Three gear arbors of a dial gauge need their rear bearings held. Zero is the centre of the main plate's rear face; x and y lie in that face.

The bearings are bought ruby jewels, 2.5 mm across and 1 mm thick, at (-5.64, -7.02), (0, 0) and (5.64, 7.02). Their front faces lie 3.4 mm behind the plate. Two pillars at (±16.8, 0) end in shoulders at the same 3.4 mm, with spigots of 2.97 mm diameter and 0.9 mm length, tapped M2 for pan-head screws 3.5 mm across.

Another part begins 4.8 mm behind the plate, and a post 4.5 mm across passes at (9.76, -2.80). The case around the bridge has a 40 mm bore, centred on zero. Bearing loads are well under 1 N, but the jewels must line up with the arbors' front bearings in the plate: two jewels and, opposite (-5.64, -7.02), a plain hole. The part comes off for servicing. 3,000 a year.

Alignment matters here, not strength. The bridge is cut from 1 mm brass sheet, and its five seats are drilled and reamed in one set-up.

One millimetre matches the jewels, so they sit flush on both faces, and 0.4 mm remains to the part behind. It is also 0.1 mm more than the pillars' spigots, so the screw heads clamp the bridge and don't bottom on the spigots.

A straight strip between the pillars would miss two of the jewels. The outline is therefore a band 5.6 mm wide that runs from pillar to jewel, through the centre to the opposite jewel, and on to the other pillar. It passes the post with about 1 mm to spare, and its round ends, 19.6 mm from the centre, clear the case's bore by 0.4 mm.

Jewels press into 2.47 mm seats with about 1.5 mm of brass round them. The pillar holes are 3 mm, a close slip fit on the spigots, so the bridge lifts off and returns to the same place.

CAD program (CadQuery, mm):

```python
"""Train bridge. z = 0 is its rear face, 4.4 mm behind the main plate's; +z points toward the plate."""

from math import acos, atan2, cos, degrees, radians, sin, sqrt
import cadquery as cq

FINE_PRESS = 0.03
MODULE = 0.3
BACKLASH, PINION_BACKLASH = 0.05, 0.01  # off the teeth of wheels and rack; off the pinions
RACK_PINION, RACK_WHEEL, MIDDLE_PINION = (13, 0.3, PINION_BACKLASH), (49, 0, BACKLASH), (20, 0, PINION_BACKLASH)
WHEEL, CENTRE_PINION = (50, -0.4, BACKLASH), (10, 0.4, PINION_BACKLASH)
RACK_LINE = 1.7
RACK_ARBOR_R = 12
BRIDGE_T = 1
BRIDGE_W = 5.6
SPIGOT_D = 3
JEWEL_D = 2.5
JEWEL_SEAT = JEWEL_D - FINE_PRESS


def polar(radius, angle, about=(0, 0)):
    return about[0] + radius * cos(radians(angle)), about[1] + radius * sin(radians(angle))


def bearing(start, end):
    return degrees(atan2(end[1] - start[1], end[0] - start[0]))


def centres(a, b):
    return MODULE * (a[0] + b[0]) / 2


CENTRE = (0, 0)
RACK_X = RACK_LINE + MODULE * (RACK_PINION[0] / 2 + RACK_PINION[1])
RACK_AT = (RACK_X, -sqrt(RACK_ARBOR_R**2 - RACK_X**2))
FIRST_MESH, SECOND_MESH = centres(RACK_WHEEL, MIDDLE_PINION), centres(WHEEL, CENTRE_PINION)
TRAIN_ANGLE = bearing(CENTRE, RACK_AT) - degrees(acos(
    (RACK_ARBOR_R**2 + SECOND_MESH**2 - FIRST_MESH**2) / (2 * RACK_ARBOR_R * SECOND_MESH)))
MIDDLE_AT, TAKE_UP_AT = polar(SECOND_MESH, TRAIN_ANGLE), polar(-SECOND_MESH, TRAIN_ANGLE)
TRAIN_JEWELS = [MIDDLE_AT, CENTRE, TAKE_UP_AT]
SHORT_PILLARS = [polar(16.8, angle) for angle in (180, 0)]
TRAIN_BRIDGE_SEATS = {JEWEL_SEAT: TRAIN_JEWELS, SPIGOT_D: SHORT_PILLARS}


def seated_plate(outline, thickness, seats):
    plate = outline.extrude(thickness)
    for d, places in seats.items():
        plate = plate.faces(">Z").workplane(origin=(0, 0, 0)).pushPoints(places).hole(d)
    return plate


outline = (
    cq.Workplane("XY")
    .polyline([SHORT_PILLARS[0], MIDDLE_AT, TAKE_UP_AT, SHORT_PILLARS[1]])
    .offset2D(BRIDGE_W / 2)
)

result = seated_plate(outline, BRIDGE_T, TRAIN_BRIDGE_SEATS)
```
